One bay of a machine guard never opens. It needs a clear filling through which the operator can watch moving tools.

- The opening is 400 mm wide and 313 mm high, between four aluminium bars.
- Every bar has a slot facing the opening, 8.2 mm wide at its mouth and 11.5 mm deep. A stock rubber channel lines the slots; it takes a 5 mm sheet, 8 mm deep.
- The last bar is put on from above, after the filling is in place.
- A person may push on the middle with 100 N. It must neither shatter nor leave the slots.
- Room air at 15 to 35 °C.
- Quantity: 24 a year.

The filling has to be clear and must not shatter, which rules out plain glass. I use 5 mm polycarbonate, the thickness that the rubber channel takes.

The sheet is a plain rectangle, 416 × 329 mm, so it reaches 8 mm into the channel on all four sides. I leave no gap at the edges. Over 20 K the sheet grows about 0.4 mm more than the aluminium across its width, and the rubber gives way by that much. A tight fit also keeps it from rattling.

Pushed in the middle with 100 N, it bows about 5 mm by thin-plate theory, far too little to draw 8 mm of edge out of the rubber.

It needs no holes, since the last bar shuts it in. A router cuts the outline from stock sheet.

The part in CadQuery (millimetres):

```python
"""Fixed pane."""

import cadquery as cq

TABLE_Z = 770
PROFILE = 40
FRONT_POSTS_X = (580, 1285, 1725)
SCREEN_BAY = FRONT_POSTS_X[2] - FRONT_POSTS_X[1] - PROFILE
SCREEN_RAIL_Z = 1143
PANE_T = 5
FIXED_OPENING, FIXED_PANE_LAP = (SCREEN_BAY, SCREEN_RAIL_Z - TABLE_Z - 1.5 * PROFILE), 8

result = cq.Workplane("XY").box(*(side + 2 * FIXED_PANE_LAP for side in FIXED_OPENING), PANE_T)
```
